This is the top deck of a small drone's frame. It closes the arm roots, carries the electronics and holds a 1.2 kg camera gimbal under its front. Positions in mm from the frame's centre, x toward the tail:

- arm roots on 45 degree lines: M3 screws at radii 49 and 82.5, 12.5 to either side; the deck below already locates them
- M3 frame spacers (-80, ±25), (112, ±42)
- gimbal mounts, M3: (-144, ±26), (-95, ±36); safety posts (-120, ±42)
- gimbal controller, M3 on a 30.5 square about x = -62
- range sensors: M3 at (-34, ±20), 2.9 mm thread-forming screws at (-121, ±11)
- 3 W video radio needing cooling, M2.5: (-19, -60), (25, -60)
- computer posts, M2.5, on 58 × 49 about (68, 6)
- canopy threads, M3, from above: (-76, ±36), (-33, ±66), (86, ±59)
- M8 panel socket (0, 58)
- flight controller, 54 × 39, taped at the centre

60 a year; keep it light.

The gimbal decides the length. Its front mounts stand 144 mm ahead of the centre, so the plate runs from -151 to 120 and is 146 wide at the arm roots.

It is laser cut from 2 mm 6061-T6. Aluminium also spreads the video radio's 3 W, so the radio is screwed flat against it with no window underneath.

All arm-root holes are plain 3.4 mm clearance. The lower deck already locates the blocks, and a second set of close holes would fight the first. Laser accuracy is therefore enough for these and all other clearance holes, and no milling follows.

Canopy screws and computer posts get 4.2 mm holes for clinched threads, since 2 mm of sheet gives too few turns for screws that are undone often. These ten holes are the exception to laser accuracy: a clinched part grips only in a hole held to about +0.08/-0 mm, and a laser keeps about ±0.1. They are cut to 3.9 mm and reamed to 4.2. Windows between the mounting points save mass and let leads through. The central one is only 32 by 18 mm, so the flight controller's tape keeps a full border to stick to.

CAD program (FreeCAD, mm):

```python
"""Upper plate."""

import math
import FreeCAD as App
import Part
from FreeCAD import Vector

AZIMUTHS = (135, 225, 315, 45)  # rotors 1 to 4: front right, front left, rear left, rear right
PLATE_T = 2
CLEAR = {2.5: 2.9, 3: 3.4}  # clearance holes
CLINCH_HOLE = 4.2
ROOT_R = 66
ROOT_BOLT = 12.5
ROOT_RINGS = ((-23, -11), (12, 21))
WAIST = ((-76, 48.5), (-51.5, 73), (51.5, 73), (92, 66))  # half outline of both plates
UPPER_ENDS = (((-151, 31), (-126, 48)), ((120, 46),))
UPPER_WINDOWS = ((0, 37, 32, 18), (72, 0, 36, 64), (-62, 0, 18, 52), (-103, 0, 16, 26), (36, 0, 12, 24), (0, 0, 32, 18))
ROOT_WINDOW = (18, 28)  # in both plates, between a root block's two rings
PILLARS = ((-80, 25), (112, 42))
SHELL_SCREWS = ((-76, 36), (-33, 66), (86, 59))  # clinched threads for the canopy's screws, which come from above
COMPUTER_AT = (68, 6)
COMPUTER_HOLES = (58, 49)
VIDEO_RADIO_AT = (3, -60)
VIDEO_RADIO_SCREWS = 44
CANOPY_SOCKET = (0, 58)  # on the upper plate, for the radio housing's harness
DRIVER_X = -62
DRIVER_HOLES = 30.5
RANGER_SCREWS = 40
RANGER_UP_X = -34
RANGER_FRONT = (-134, 232)
BRACKET_FOOT = 18
BRACKET_SCREWS = 22
PORT_THREAD = 8
MOUNT_PLACES, SAFETY_PLACE = ((-144, 26), (-95, 36)), (-120, 42)  # the front pair stands as near the camera as the nose allows


def both_sides(points):
    return [(x, side * y) for x, y in points for side in (1, -1)]


def grid(length, width, x=0):
    return both_sides([(x - length / 2, width / 2), (x + length / 2, width / 2)])


def turned_by(angle, x, y):
    a = math.radians(angle)
    return x * math.cos(a) - y * math.sin(a), x * math.sin(a) + y * math.cos(a)


def discs(points, d):
    return [Part.makeCylinder(d / 2, PLATE_T + 2, Vector(x, y, -1)) for x, y in points]


def round_corners(prism, radius):
    return prism.makeFillet(radius, [e for e in prism.Edges if e.BoundBox.ZLength > PLATE_T / 2])


def window(length, width):
    return round_corners(Part.makeBox(length, width, PLATE_T + 2, Vector(-length / 2, -width / 2, -1)), 5)


RING_XS = [sum(ring) / 2 for ring in ROOT_RINGS]
SPINE_HOLES, PINCH_HOLES = ([(x, side * ROOT_BOLT) for x in RING_XS] for side in (-1, 1))
SPINE_BOLTS, PINCH_BOLTS = ([turned_by(a, ROOT_R + x, y) for a in AZIMUTHS for x, y in points] for points in (SPINE_HOLES, PINCH_HOLES))
CLAMP_BOLTS = SPINE_BOLTS + PINCH_BOLTS
COMPUTER_POSTS = [(COMPUTER_AT[0] + x, COMPUTER_AT[1] + y) for x, y in grid(*COMPUTER_HOLES)]
RADIO_HOLES = [(side * VIDEO_RADIO_SCREWS / 2, 0) for side in (1, -1)]
RADIO_SCREWS = [(VIDEO_RADIO_AT[0] + x, VIDEO_RADIO_AT[1]) for x, _ in RADIO_HOLES]
DRIVER_POSTS = grid(DRIVER_HOLES, DRIVER_HOLES, DRIVER_X)
RANGER_EARS = both_sides([(0, RANGER_SCREWS / 2)])
UP_POSTS = [(RANGER_UP_X, y) for _, y in RANGER_EARS]
BRACKET_HOLES = both_sides([(RANGER_FRONT[0] + BRACKET_FOOT - 5, BRACKET_SCREWS / 2)])
MOUNTS, SAFETY_POSTS = both_sides(MOUNT_PLACES), both_sides([SAFETY_PLACE])
ends = UPPER_ENDS
windows = UPPER_WINDOWS
holes = [
    (CLEAR[3], CLAMP_BOLTS + both_sides(PILLARS) + DRIVER_POSTS + UP_POSTS + SAFETY_POSTS + BRACKET_HOLES + MOUNTS),
    (CLEAR[2.5], RADIO_SCREWS),
    (CLINCH_HOLE, both_sides(SHELL_SCREWS) + COMPUTER_POSTS),
    (PORT_THREAD + 0.3, [CANOPY_SOCKET]),
]

half = [*ends[0], *WAIST, *ends[1]]
outline = [Vector(x, -y, 0) for x, y in half] + [Vector(x, y, 0) for x, y in half[::-1]]
plate = Part.Face(Part.makePolygon(outline + outline[:1])).extrude(Vector(0, 0, PLATE_T))
plate = round_corners(plate, 6)

cutters = []
for x, y, length, width in windows:
    for place in {(x, y), (x, -y)}:
        cutters.append(window(length, width).translated(Vector(*place, 0)))
for a in AZIMUTHS:
    cutters.append(window(*ROOT_WINDOW).translated(Vector(ROOT_R, 0, 0)).rotated(Vector(0, 0, 0), Vector(0, 0, 1), a))
for d, points in holes:
    cutters += discs(points, d)

result = plate.cut(cutters)
Part.show(result)
```
